A furnace's roof hatch is closed by this insulating plug, which hangs under a sheet steel lid and is lifted out by hand with it, straight up. Measured down from the lid's underside, it passes through a steel frame 490 mm square inside and 112 mm deep, then a 6 mm roof plate with an opening 460 mm square, then 220 mm of fibre lining with an opening 440 mm square. Its lower face sees about 1,050 °C, no steel may lie in the flame, and 20 are needed a year.

It must be light and stand the heat, so it is ceramic fibre board, routed to shape. Such board is sold up to about 100 mm thick, so the block is first glued up from flat layers with refractory cement. The lowest layer must be 100 mm thick: the washers sit 90 mm above the hot face, so 10 mm of this layer rests on them and it doesn't hang by glue alone.

The plug follows the stepped opening. A collar 488 mm square and 110 deep fills the steel frame with 1 mm to spare on each side. Below it the body is 434 square, 3 mm clear of the lining all round. The step between them breaks the straight gap through which heat would reach the lid. At 330 mm long, the plug ends 8 mm short of the lining's hot face.

The last 60 mm taper by 30 mm on each side, so that the foot finds the hole when the hatch is lowered by hand.

Four 12 mm holes, 240 mm apart, take the studs that hang it from the lid. Each opens into a well 40 wide and 90 deep, which keeps washer and nut out of the flame.

The model, in CadQuery:

```python
"""Hatch plug, drawn upside down: z = 0 is the lid's underside, and z counts down toward the hot face."""

import cadquery as cq

SIDES = (-1, 1)
COAMING_W = 500
COAMING_H = 112
COAMING_T = 5
PLUG_W = 434
PLUG_H = 330
PLUG_R = 6
PLUG_COLLAR_W, PLUG_COLLAR_H = COAMING_W - 2 * COAMING_T - 2, COAMING_H - 2
PLUG_LEAD_W, PLUG_LEAD_H = 30, 60  # its tapered foot finds the hole
PLUG_STUD_PITCH = 240
STUD_HOLE = 12
WELL_D = 40
WELL_DEEP = 90
PLUG_STUDS = [(i * PLUG_STUD_PITCH / 2, k * PLUG_STUD_PITCH / 2) for i in SIDES for k in SIDES]

plug = (
    cq.Workplane("XY")
    .rect(PLUG_W, PLUG_W)
    .extrude(PLUG_H)
    .edges("|Z")
    .fillet(PLUG_R)
)

half = PLUG_W / 2
for plane in ("XZ", "YZ"):
    for s in SIDES:
        lead = (
            cq.Workplane(plane)
            .polyline([
                (s * half, PLUG_H - PLUG_LEAD_H),
                (s * half, PLUG_H),
                (s * (half - PLUG_LEAD_W), PLUG_H),
            ])
            .close()
            .extrude(PLUG_W, both=True)
        )
        plug = plug.cut(lead)

collar = cq.Workplane("XY").box(
    PLUG_COLLAR_W, PLUG_COLLAR_W, PLUG_COLLAR_H, centered=(True, True, False)
)
plug = plug.union(collar)

# From the hot face; the stud's washer lies in a well, out of the flame.
plug = (
    plug.faces(">Z")
    .workplane(origin=(0, 0, PLUG_H))
    .pushPoints(PLUG_STUDS)
    .cboreHole(STUD_HOLE, WELL_D, WELL_DEEP)
)

result = plug
```
